- Carries a closed steel cable duct beside a bed beam; two arms hold each duct. The shorter duct's arms stand 800 mm apart, and it runs 500 mm past one of them.
- Datum: the middle of the duct's underside. The duct is 100 wide and 35 high and has an M6 thread there, in a 3 mm wall.
- The beam's upright face is 160 mm to the left. It is flat from 10 to 106 mm above the datum.
- The duct must lift on from above, and its screw goes in from below.
- Load: duct and cables, and someone's foot on the duct's far edge, 1,000 N.
- Weld spatter from above.
- 120 a year.

The arm hangs from one side only, so the foot load on the far edge, 210 mm from the beam, decides its depth. A foot on the duct's free end, 500 mm past an arm, levers the duct against the other arm and puts 1,000 × 1,300 / 800 = 1,625 N on the nearer one. To be safe, all of that is reckoned at the far edge. One flat S235 plate, 12 thick, gives depth where it is needed, and the laser cuts the outline without any bend.

At the beam it is 60 deep, on the flat part of the face: 341,250 N mm on a modulus of 7,200 mm³ is 47 MPa. It then drops under the duct as a shelf 22 deep.

The weakest place is the screw hole, drilled down through the plate's edge. The 6.6 hole leaves 5.4 of the 12, a modulus of 436 mm³. With the load 50 mm further out, that is 186 MPa, about four fifths of what S235 yields at. The shelf runs 5 mm past the duct's near edge and ends level with its far one.

The model, in CadQuery:

```python
"""Duct arm, drawn lying flat: y is up, z runs along the beam, and the duct's screw lies at z = 6."""

import cadquery as cq

CLEAR = {4: 4.5, 5: 5.5, 6: 6.6, 8: 9, 10: 11, 12: 13.5, 16: 17.5, 24: 25}
BED_W = 760
BEAM_W = 160
BED_GAP = BED_W - 2 * BEAM_W
TRAY_X = -60
CHAIN_W = 100
TRUNK_W = CHAIN_W
DUCT_ARM_T, DUCT_ARM_H, DUCT_ARM_ROOT = 12, 22, (15, 75)

DUCT_ARM_HOLE = (0, -DUCT_ARM_H, DUCT_ARM_T / 2)


def duct_arm_blank():
    """From the left beam's side to the duct's far edge; the middle of the duct's underside is its origin."""
    root, edge, (low, high) = -BED_GAP / 2 - TRAY_X, TRUNK_W / 2, DUCT_ARM_ROOT
    return (
        cq.Workplane("XY")
        .polyline([(root, low), (root + 15, low), (root + 50, -DUCT_ARM_H), (edge, -DUCT_ARM_H), (edge, 0), (-edge - 5, 0), (root + 25, high), (root, high)])
        .close()
    )


result = (
    duct_arm_blank()
    .extrude(DUCT_ARM_T)
    .copyWorkplane(cq.Workplane("XZ", origin=DUCT_ARM_HOLE))
    .hole(CLEAR[6], DUCT_ARM_H)
)
```
